A two-wheel table robot needs a third support under its nose, sliding on smooth indoor tables.

Requirements, from the centre of the face against the deck, x forward:
- The deck has a spigot 8 across and 3 high, with two keys 3 wide that reach 11 from the centre at ±114° from forward. Seen from below, the keys' corners are rounded 1, at their ends and where they meet the round.
- Three M3 x 16 screws come through the 5 mm deck on a 20 mm circle, at 180° and ±48°.
- The sliding contacts are the heads of three more M3 x 16 screws on the same axes, entered from below: heads 5.5 across, 2 high, edges rounded 0.25. All three should touch.
- The wheel axis is 62.5 behind and 10.2 below the deck face, 28 above the table. The deck may lean up to 3° nose down.
- Loads: up to 57 N upward from the table; a 30 N rearward knock 31 below the deck.
- Up to 35 °C; 50 pieces a year.

Six screws have to hold in one short column, and three heads must land on the table together. I print it in PLA filament, tip up, so the head seats are top faces and come out flat.

The body is 27 mm across and 35 long with a coned tip. Three 2.6 mm pilots run right through, each taking one screw from either end: 11 mm of thread above, 16 below, and at least 6.6 mm between their points. Five walls make the plastic round them solid.

The 6 mm seats are 33.6 below the deck in front and 34.2 at the rear, both whole 0.2 mm layers. The deck then leans 2.1°, the heads touch within 0.01 mm nominally, and the tip clears the table by 0.7.

The keyed socket has 0.3 mm play and is 3.6 deep, so the spigot never bottoms. The knock pulls each front screw with about 24 N. A 10.5 mm bore in the tip stays empty.

CAD program (CadQuery, mm):

```python
"""Foot. Front foot with a coned tip, a bore and three seats for the lower screws; z = 0 lies against the plate."""

import math
import cadquery as cq

PRINT_EDGE = 0.4
FOOT_D = 27
FOOT_H = 35
FOOT_BLEND = 2
FOOT_CONE_H, FOOT_TIP_D, FOOT_BORE, FOOT_BORE_DEPTH = 4, 11.5, 10.5, 8
FOOT_SCREW_CIRCLE, FOOT_SCREW_ANGLES = 20, (48, 180, -48)
FOOT_PILOT = 2.6
SKID_SEAT_D = 6
SKID_FRONT, SKID_REAR = 33.6, 34.2  # those seats below the plate, in whole layers, so that all three heads meet the floor
SPIGOT_D = 8
SPIGOT_PLAY = 0.3
SOCKET_DEPTH = 3.6
KEY_W, KEY_REACH, KEY_R = 3, 11, 1  # its two keys let the foot on one way only, with the screw holes in line


def polar(radius, degrees):
    return radius * math.cos(math.radians(degrees)), radius * math.sin(math.radians(degrees))


FOOT_SCREWS = [polar(FOOT_SCREW_CIRCLE / 2, angle) for angle in FOOT_SCREW_ANGLES]
SKID_SEATS = [(x, y, -SKID_FRONT if x > 0 else -SKID_REAR) for x, y in FOOT_SCREWS]
KEY_ANGLE = (FOOT_SCREW_ANGLES[0] + FOOT_SCREW_ANGLES[1]) / 2  # to each side, midway between two screws


def spigot(height, play=0):
    """The round spigot with its two keys; with play, the socket that takes it."""
    gap = play / 2
    key = (
        cq.Workplane("XY")
        .box(KEY_REACH + gap, KEY_W + play, height, centered=(False, True, False))
        .edges("|Z and >X")
        .fillet(KEY_R + gap)
    )
    body = cq.Workplane("XY").circle(SPIGOT_D / 2 + gap).extrude(height)
    for angle in (KEY_ANGLE, -KEY_ANGLE):
        body = body.union(key.rotate((0, 0, 0), (0, 0, 1), angle))
    # the inner corners, where the keys leave the round
    return (
        body.edges("|Z")
        .filter(lambda e: abs(e.Center().y) > KEY_R and math.hypot(e.Center().x, e.Center().y) < SPIGOT_D)
        .fillet(KEY_R - gap)
    )


floor = FOOT_BORE_DEPTH - FOOT_H
foot = (
    cq.Workplane("XZ")
    .polyline([
        (0, 0), (0, floor + FOOT_BORE / 4), (FOOT_BORE / 2, floor), (FOOT_BORE / 2, -FOOT_H), (FOOT_TIP_D / 2, -FOOT_H),
        (FOOT_D / 2, FOOT_CONE_H - FOOT_H), (FOOT_D / 2, -PRINT_EDGE), (FOOT_D / 2 - PRINT_EDGE, 0),
    ])
    .close()
    .revolve(360, (0, 0, 0), (0, 1, 0))
    .edges("%CIRCLE")
    .filter(lambda e: abs(e.Center().z - (FOOT_CONE_H - FOOT_H)) < 0.01)
    .fillet(FOOT_BLEND)
)

foot = foot.cut(spigot(SOCKET_DEPTH, SPIGOT_PLAY).translate((0, 0, -SOCKET_DEPTH)))
socket_rim = foot.faces(">Z").val().innerWires()[0].Edges()
foot = foot.newObject(socket_rim).chamfer(PRINT_EDGE)

for seat in SKID_SEATS:
    seat_round = cq.Workplane("XY", origin=seat).circle(SKID_SEAT_D / 2)
    foot = foot.cut(seat_round.extrude(-FOOT_CONE_H))
    pad = cq.Workplane("XY", origin=seat).circle(SKID_SEAT_D / 2).extrude(FOOT_CONE_H)
    foot = foot.union(pad)

# each pilot takes an upper and a lower screw, with a lead-in at both ends
foot = (
    foot.copyWorkplane(cq.Workplane("XY"))
    .pushPoints(FOOT_SCREWS)
    .cskHole(FOOT_PILOT, FOOT_PILOT + 2 * PRINT_EDGE, 90)
)
for seat in SKID_SEATS:
    lead_in = cq.Solid.makeCone(FOOT_PILOT / 2 + PRINT_EDGE, FOOT_PILOT / 2, PRINT_EDGE, pnt=cq.Vector(*seat))
    foot = foot.cut(cq.Workplane(obj=lead_in))

result = foot
```
